- Five keys in one piece for a lamp's hand controller: power, white, colour, brighter, dimmer.
- Datum: top face of the circuit board.
- Five tactile switches in a row, 10 mm apart, tops at 2.1 mm. Each clicks after about 0.25 mm and returns by itself.
- Case lid: inner face at 5.3 mm, outer face at 7.1 mm, with a 7.6 mm round hole over each switch. These heights are for a closed lid; its hooks let it rise 0.2 mm.
- Pins from the lid, 2 mm thick, stand 9 mm either side of the row, at 15 mm from its middle. Lengthwise there is 58 mm of room.
- The lid goes on last and nothing else holds the pad, which must not rattle or press a switch by itself.
- Finger presses of a few newtons, indoors.
- 100,000 a year.

Silicone lets one piece be five separate keys, because a thin web between them gives. It is pressed in a mould that parts under the web.

Each key is 7 mm across, which leaves 0.3 mm all round in the lid's hole. It stands 1.2 mm proud with a rounded edge, so it can be pressed fully by feel. The web is 0.8 mm thick, 52 × 10 mm, and lies against the lid's inner face, so the keys cannot fall out.

Six small feet between and beside the keys reach down to the board. They hold the web up against the lid without clamps or glue, and a press on one key is not passed to the next. Feet of 4.5 mm would, with the web, just fill the 5.3 mm under a closed lid, and the lid can rise 0.2 mm, so the pad could rattle. The feet are therefore 4.9 mm long, which squeezes them by 0.4 mm under a closed lid and still by 0.2 mm with the lid up.

Under each key a 3 mm plunger ends 0.3 mm above its switch. This gap keeps the switches free at rest. A press closes it, then moves the switch its 0.25 mm, about 0.55 mm in all. The squeezed feet lift the lid by up to 0.2 mm, so the gap grows to 0.5 mm and the press to about 0.75 mm, still less than the 1.2 mm that the key stands proud.

CAD program (CadQuery, mm):

```python
"""Key pad, keys up. z = 0 is the underside of the case; the board's top face is at z = 7.9."""

import cadquery as cq

DRAFT = 1
CASE_H = 15
CASE_WALL = 1.8
CONTROL_T = 1.6
CONTROL_Z = 6.3
KEYS, KEY_PITCH, KEY_D, SWITCH_H = 5, 10, 7, 2.1  # power, white, colour, up, down
KEY_WEB = 0.8
KEY_GAP = 0.3
FOOT_SQUEEZE = 0.4  # under a closed lid, which can rise 0.2

top, board = CASE_H - CASE_WALL, CONTROL_Z + CONTROL_T
web = top - KEY_WEB

keys = (
    cq.Workplane("XY", origin=(0, 0, top))
    .rarray(KEY_PITCH, 1, KEYS, 1)
    .circle(KEY_D / 2)
    .extrude(CASE_H + 1.2 - top, taper=DRAFT)
    .faces(">Z")
    .edges()
    .fillet(0.8)
)

plate_plan = cq.Sketch().rect(KEYS * KEY_PITCH + 2, KEY_D + 3).vertices().fillet(2)
plate = (
    cq.Workplane("XY", origin=(0, 0, web))
    .placeSketch(plate_plan)
    .extrude(KEY_WEB, taper=DRAFT)
)

# plungers on the switches
below = cq.Plane(origin=(0, 0, web), xDir=(1, 0, 0), normal=(0, 0, -1))
plungers = (
    cq.Workplane(below)
    .rarray(KEY_PITCH, 1, KEYS, 1)
    .circle(3 / 2)
    .extrude(web - (board + SWITCH_H + KEY_GAP), taper=DRAFT)
)

rib_plan = (
    cq.Sketch()
    .rarray(KEY_PITCH, 1, KEYS + 1, 1)
    .rect(1.4, 4)
    .reset()
    .vertices()
    .fillet(0.5)
)
# feet on the board, drawn at their free length
ribs = (
    cq.Workplane(below)
    .placeSketch(rib_plan)
    .extrude(web - board + FOOT_SQUEEZE, taper=DRAFT)
)

result = plate.union(keys).union(plungers).union(ribs)
```
